- The structural foot of a 3.6 kg walking robot. Six a year; left and right should be the same.
- Datum: the point under the ankle pitch axis, with y to the rear and x across.
- The feet's centrelines are 76 apart, and the feet must not touch when standing.
- Above it, an ankle bracket lies flat from y = -26 to 11, with four M2.5 screws at x = ±12, y = -15 and 0. The bracket's base is 6 above the sole's top face.
- A toe bracket lies on it ahead of y = -58, with two M2.5 screws at x = ±25, y = -64.5.
- A rubber sole is glued under the whole of it.
- Worst standing load: the full 35 N on the toe's edge. Every gram is swung at each step.

Light but stiff, with threads for six screws: that points to a ribbed plate, not bent sheet. I mill it from 6061 plate. The height between sole and bracket sets 6 mm. The width is 75, which leaves 1 mm between the feet, and it runs from 77 ahead of the ankle to 50 behind.

Six pockets, 4.5 deep, leave a 1.5 mm floor and a 3 mm rim. They bring the plate to about 77 g, half of a solid one. Between them stand two ribs 10 wide, with the ankle bracket's threads in their middle. The underside stays flat for the sole.

With 35 N on the toe, the weakest section, across the front pocket, carries 35 × 48 = 1.7 N m and about 30 MPa. That leaves ample room for hard steps. Pocket corners have a 5 mm radius, so a sturdy cutter clears them.

The model, in build123d:

```python
"""Foot plate."""

from build123d import *

SHEET = 2
FOOT_T = 6
FOOT_W = 75
TOE_Y = -77
HEEL_Y = 50
FOOT_R = 2
FOOT_RIM, FOOT_KEEL, FOOT_POCKET_DEEP, FOOT_POCKET_R = 3, 17, 4.5, 5
FOOT_IN = FOOT_W / 2 - FOOT_RIM
FOOT_POCKETS = {"toe": ((-FOOT_IN, FOOT_IN), (-55, -29)), "heel": ((-FOOT_IN, FOOT_IN), (14, HEEL_Y - FOOT_RIM)), "right": ((-FOOT_IN, -FOOT_KEEL), (-26, 11)), "left": ((FOOT_KEEL, FOOT_IN), (-26, 11)),
                "keel": ((-7, 7), (-26, 11)), "tip": ((-20, 20), (-73, -59))}  # the last two lie under the brackets
FOOT_SPOTS = [(x, y) for x in (-12, 12) for y in (-15, 0)]
TOE_SPOTS = [(x, -64.5) for x in (-25, 25)]
Z = Vector(0, 0, 1)
HANGING = (Align.CENTER, Align.CENTER, Align.MAX)
CUT = Mode.SUBTRACT


def on(points, out):
    """Places on a face that looks toward out."""
    return [Plane(point, z_dir=out).location for point in points]


def level(spots, z):
    return [(x, y, z) for x, y in spots]


def holes(points, out, d, depth=SHEET):
    with Locations(*on(points, out)):
        Cylinder(d / 2, depth, align=HANGING, mode=CUT)


def pad(plane, us, vs, r):
    """A rounded rectangle between two pairs of edges."""
    with BuildSketch(plane) as outline:
        with Locations((sum(us) / 2, sum(vs) / 2)):
            RectangleRounded(abs(us[1] - us[0]), abs(vs[1] - vs[0]), r)
    return outline.sketch


with BuildPart() as part:
    extrude(pad(Plane.XY, (-FOOT_W / 2, FOOT_W / 2), (TOE_Y, HEEL_Y), FOOT_R), FOOT_T)
    for xs, ys in FOOT_POCKETS.values():
        extrude(pad(Plane.XY.offset(FOOT_T), xs, ys, FOOT_POCKET_R), -FOOT_POCKET_DEEP, mode=CUT)
    holes(level(FOOT_SPOTS + TOE_SPOTS, FOOT_T), Z, 2.5, FOOT_T)

result = part.part
```
